Five sealed controls work a bomb disposal claw. Lay out the panel that carries them, on top of a milled box. Datum: the box's centre, y towards the rear hand, whose grip begins at y 93.

- Box: 50 × 170 mm, corner radius 5; M3 threads at x ±20, y 0 and ±80; foam gasket between.
- Inside, 45 mm are free across, but only 30 mm between y −5 and 5, where the middle posts stand; their flanks slope back to the walls by y ±17.
- Rocker: cut-out 12.9 × 19.2 mm, bezel 15 × 21, catches 2 mm below the bezel. It closes and opens the claw.
- Release button, 7 mm neck: held together with the rocker to open.
- Speed control, 7 mm neck, 18 mm knob, 16 mm body.
- Main switch, 6 mm neck, 13 mm body.
- Fuse holder, 12 mm neck, 14 mm body.
- Heavy gloves, rain, 120 a year.

The gloved thumb sets the order. The rocker is used most, so it sits at y 66, 27 mm ahead of the grip, with its long side along the pole. The release button follows at y 40: near enough to hold both. Their centres are 26 mm apart, but only 12 mm lie between the rocker's bezel and the button's neck, and a thumb in a heavy glove, 25 mm or more across, can press the two together. So the rocker must be fitted with its closing half towards the button and its opening half towards the grip: a thumb that bridges the gap then closes the claw, and doesn't open it.

The speed control is at y 17, where its knob clears the button's nut by 8 mm. The main switch at y −14 and the fuse at y −38 are out of the thumb's way. Both bodies next to the middle posts stay clear of them: the speed control's starts at y 9 and the switch's ends at y −7.5, beside the posts' slopes, but they are at most 16 mm wide and would pass even where only 30 mm are free.

The rocker's catches fix the thickness at 2 mm. Sheet of 5052-H32 is cut by laser in one pass, outline and holes together, then tumbled and anodised. The round holes are 0.2 mm over the necks, and six 3.4 mm holes take the lid's screws.

The model, in CadQuery:

```python
"""Box lid."""

import cadquery as cq

CLEAR = {2.5: 2.9, 3: 3.4, 4: 4.5, 5: 5.5, 8: 9}  # ISO 273 medium
BOX_L = 170
BOX_W = 50
BOX_POST = 5
LID_T = 2
BOX_SCREWS = [(sx * (BOX_W / 2 - BOX_POST), sy * (BOX_L / 2 - BOX_POST)) for sx in (-1, 1) for sy in (-1, 0, 1)]
ROCKER_AT, BUTTON_AT, SPEED_AT, MAIN_SWITCH_AT, FUSE_AT, ROCKER_CUT = 66, 40, 17, -14, -38, (12.9, 19.2)  # along the lid, the rocker at the rear hand's thumb
LID_HOLES = {BUTTON_AT: 7.2, SPEED_AT: 7.2, MAIN_SWITCH_AT: 6.2, FUSE_AT: 12.2}

lid = (
    cq.Workplane("XY")
    .box(BOX_W, BOX_L, LID_T, centered=(True, True, False))
    .edges("|Z")
    .fillet(BOX_POST)
)
lid = lid.cut(cq.Workplane("XY").pushPoints(BOX_SCREWS).circle(CLEAR[3] / 2).extrude(LID_T))
lid = lid.cut(cq.Workplane("XY").center(0, ROCKER_AT).rect(*ROCKER_CUT).extrude(LID_T))
for y, d in LID_HOLES.items():
    lid = lid.cut(cq.Workplane("XY").center(0, y).circle(d / 2).extrude(LID_T))

result = lid
```
